- Upright that carries a sprayer's boom, and lets staff set its height by hand.
- Heights from the ground, with the boom at its highest and the powered lift down.
- It slides in a square sleeve, 26 mm inside, from z = 790 to 965. Two M8 screws enter the sleeve from the front: one at 842 locates the height, one at 950 takes up the play.
- The boom is welded on top at z = 1,396; it is stainless.
- The boom must come down by 315 mm, in equal steps of 50 or less.
- The mast's foot lies below, its top at z = 430.
- It must not pull out upward.
- Load: 8 kg of boom and heads, centred about 80 mm ahead, and a 51 N knock up to 940 mm above the sleeve.
- Wet, with spray chemicals. 30 a year.

Stock box tube suits the sleeve: 25 mm square with a 2 mm wall, in 304, sawn to 626 mm and drilled. Knock and overhang together bend it with about 54 N m. Through a hole about 870 mm³ of section remain, so the stress is 62 MPa.

The 315 mm divides into seven steps of 45. The 8.5 mm index holes start at z = 842, level with the locating screw. The row has ten; eight serve the steps. The other screw stands 108 mm higher, which is two steps and 18 mm. At every setting it therefore meets solid wall and never a hole.

The lower end is at z = 770. With the boom right down it comes to 455, still 25 mm above the mast's foot. A 6.6 mm cross hole at z = 785 takes a stop screw, whose head meets the sleeve's lower end before the post can leave it.

The model, in OpenSCAD:

```openscad
// Boom post.

$fn = 96;

CLEAR_6 = 6.6;  // clearance hole
TUBE_WALL = 2;
TUBE_R = 3;
BOOM = 25;
POST_LOW = 770;
SLEEVE_LOW = 790;
INDEX_Z = 842;
INDEX_PITCH = 45;
INDEX_STEPS = 7;
INDEX_HOLE = 8.5;
INDEX_ZS = [for (k = [0 : INDEX_STEPS + 2]) INDEX_Z + k * INDEX_PITCH];
BOOM_Z = 1396;

module rounded_square(w, r) {
    offset(r = r) square(w - 2 * r, center = true);
}

// The section of a stock stainless box tube.
module box_section(w) {
    difference() {
        rounded_square(w, TUBE_R);
        rounded_square(w - 2 * TUBE_WALL, TUBE_R - TUBE_WALL);
    }
}

POST_STOP_Z = SLEEVE_LOW - 5;

module post() {
    difference() {
        translate([0, 0, POST_LOW])
            linear_extrude(BOOM_Z - POST_LOW) box_section(BOOM);
        for (z = INDEX_ZS)
            translate([0, 0, z]) rotate([90, 0, 0])
                cylinder(d = INDEX_HOLE, h = 2 * BOOM, center = true);
        translate([0, 0, POST_STOP_Z]) rotate([0, 90, 0])
            cylinder(d = CLEAR_6, h = 2 * BOOM, center = true);
    }
}

post();
```
